Two screws hold the head cover of a serving robot, each at the bottom of a round well in a sloping shoulder. The wells must be closed against drinks and dirt, and opened again for repairs. Heights are from the well's floor.

- The well is 14.4 mm wide at the floor and widens by 0.034 mm for each millimetre of height.
- On its axis the shoulder's surface is 18.6 mm up. It falls outward by 0.48 mm per millimetre, about 25.5°, and the closure should lie flush with it.
- The screw's head is 11.8 mm wide and 2.75 mm high.
- The other shoulder slopes the opposite way.
- It must stay in without glue, though the robot shakes over door sills, and survive repeated removal and cleaning agents.
- Yearly need: 4,800, for both shoulders.

It has to grip a smooth plastic well and still come out, so I press it in EPDM rubber, which gives way and withstands cleaning agents.

The grip comes from one bead, 15.5 mm across, 7.5 mm above the floor. The well is 14.7 mm wide there, so the bead is squeezed by about 0.4 mm on each side. It also seals. Above it the body is 15 mm, which just fills the well at the surface. Below it the plug narrows to 14.4 mm to find its way in. The mould parts at the bead, its widest place.

The lower end stops 6 mm above the floor, 3.2 mm clear of the screw's head, so the plug never rests on the screw and stands proud.

The top is cut to the shoulder's slope. The inside is hollow, with walls of about 2 mm and 2.5 mm, measured plumb, under the top, so the rubber can fold inward at the bead. Turned half round, the same plug fits the other shoulder.

The model, in FreeCAD:

```python
"""Plug. The right shoulder's; turned half round it is the left's."""

import FreeCAD as App
import Part
from FreeCAD import Vector

CROWN_Z = 1275
ARCH_ROWS = [(0, 192.5, 24, 0, 174, 0), (45, 192, 24, 42, 173.5, 0.1), (90, 190, 25, 84, 170.7, 1), (132, 186.3, 30, 122, 165, 3),
             (170, 178.5, 38, 156, 154.3, 7), (200, 165, 52, 184, 139, 14), (221, 145.5, 68, 205, 121.5, 26.5), (234, 122, 86, 220, 101, 44.5),
             (242, 94, 106, 229.5, 77, 70), (246.5, 63, 138, 236, 52, 112), (249, 32, 183, 240.7, 28, 167), (250, 1, 228, 244.4, 0, 216),
             (249.5, -32, 257, 246.7, -32, 250), (248, -66, 274, 248, -66, 268)]
PLUG_X = 189
PLUG_D = 15
WELL_FLOOR = 1240
PLUG_BEAD = (15.5, 7.5)  # its diameter and its height over the floor of the well


def post(x, y, z0, z1, d0, d1=None):
    """An upright cylinder, or a cone from d0 at its foot to d1."""
    foot = Vector(x, y, z0)
    return Part.makeCylinder(d0 / 2, z1 - z0, foot) if d1 is None else Part.makeCone(d0 / 2, d1 / 2, z1 - z0, foot)


fall = (ARCH_ROWS[6][5] - ARCH_ROWS[4][5]) / (ARCH_ROWS[6][3] - ARCH_ROWS[4][3]) + 0.08
top = CROWN_Z - ARCH_ROWS[5][5] - fall * (PLUG_X - ARCH_ROWS[5][3]) - WELL_FLOOR


def slope(drop):
    """The space under the sloping top, lowered by drop."""
    r = PLUG_D
    z = top - drop
    points = [Vector(-r, -r, 0), Vector(r, -r, 0), Vector(r, -r, z - fall * r), Vector(-r, -r, z + fall * r)]
    return Part.Face(Part.makePolygon(points + points[:1])).extrude(Vector(0, 2 * r, 0))


room = post(0, 0, 5, 30, PLUG_D - 4, PLUG_D - 5).common(slope(2.5))

bead_d, bead_z = PLUG_BEAD
plug = post(0, 0, 6, bead_z, PLUG_D - 0.6, bead_d).multiFuse([
    post(0, 0, bead_z, bead_z + 1.5, bead_d, PLUG_D),
    post(0, 0, bead_z + 1.5, 30, PLUG_D),
]).removeSplitter()
plug = plug.common(slope(0)).cut(room)

result = plug
Part.show(result)
```
